Cables turn a corner in a narrow well, 72 mm deep, on the side of a robot's wrist. Fitters need to reach them, and between visits the well must be shut against dust and splashes.

Distances run along the wrist from the axis about which it bends:
- Flat face around the well: from 110 to 204 mm, 48 wide. At 204 it ends against the cast rim of the wrist's neck, which stands up to 2 mm over it.
- Well's mouth: from 114 to 194, 24 wide, on the face's centre line.
- Four M4 threads at 120 and 196, each 18.5 mm off the centre line.
- The moving hand passes close by, so nothing may overhang the face, and screw heads included it may stand out 6 mm at most.
- No load beyond a knock from a tool. Weight at the wrist costs payload.
- 120 a year.

A flat plate is enough here. It is laser cut from 2 mm 5052 sheet, which weighs little, resists coolant bare and needs no tool of its own.

It measures 90 × 48 mm with 3 mm corners and lies from 112 to 202 along the wrist. That fills the face's width and stops 2 mm short of the edge where the hand passes. At that end it overlaps the well by only 2 mm, the tightest spot for sealing, so the joint is laid in liquid gasket. The other end has 8 mm and the sides 12.

That other end stops 2 mm short of the neck's cast rim. A lid that ran on to 204 would have no gap there, and a rim slightly out of place would hold it off its face. The holes are therefore 1 mm off the lid's middle. Turned end for end, it would still fit the threads but reach only to 114, where the well begins, so the laser also marks an arrow on its outside that points toward the hand.

Four 4.5 mm holes on a 76 × 37 mm pattern match the threads. The front pair sits beside the well, 6 mm back from its end, and so presses close to the narrow overlap. With low button heads of 2.2 mm, the whole stands out 4.2 mm.

The model, in CadQuery:

```python
"""Spine lid.

The origin is the middle of the screw pattern on the underside, 158 from the axis about which the wrist bends; x points toward that axis, and z out of the wrist.
"""

import cadquery as cq

CLEARANCE = {3: 3.4, 4: 4.5, 5: 5.5, 6: 6.6, 8: 9, 10: 11, 12: 13.5, 16: 17.5}
SHEET = 2

SPINE_HALF = 24
RIM_GAP = 2  # to the neck's cast rim, which may be slightly out of place
SPINE_LID = (92 - RIM_GAP, 2 * SPINE_HALF)


def make_spine_lid():
    """The laser marks an arrow on its outside, along x, since the holes would also fit it turned end for end."""
    return (
        cq.Workplane("XY")
        .center(RIM_GAP / 2, 0)
        .rect(*SPINE_LID)
        .extrude(SHEET)
        .edges("|Z")
        .fillet(3)
        .cut(
            cq.Workplane("XY", origin=(0, 0, -1))
            .rarray(76, 37, 2, 2)
            .circle(CLEARANCE[4] / 2)
            .extrude(SHEET + 2)
        )
    )


result = make_spine_lid()
```
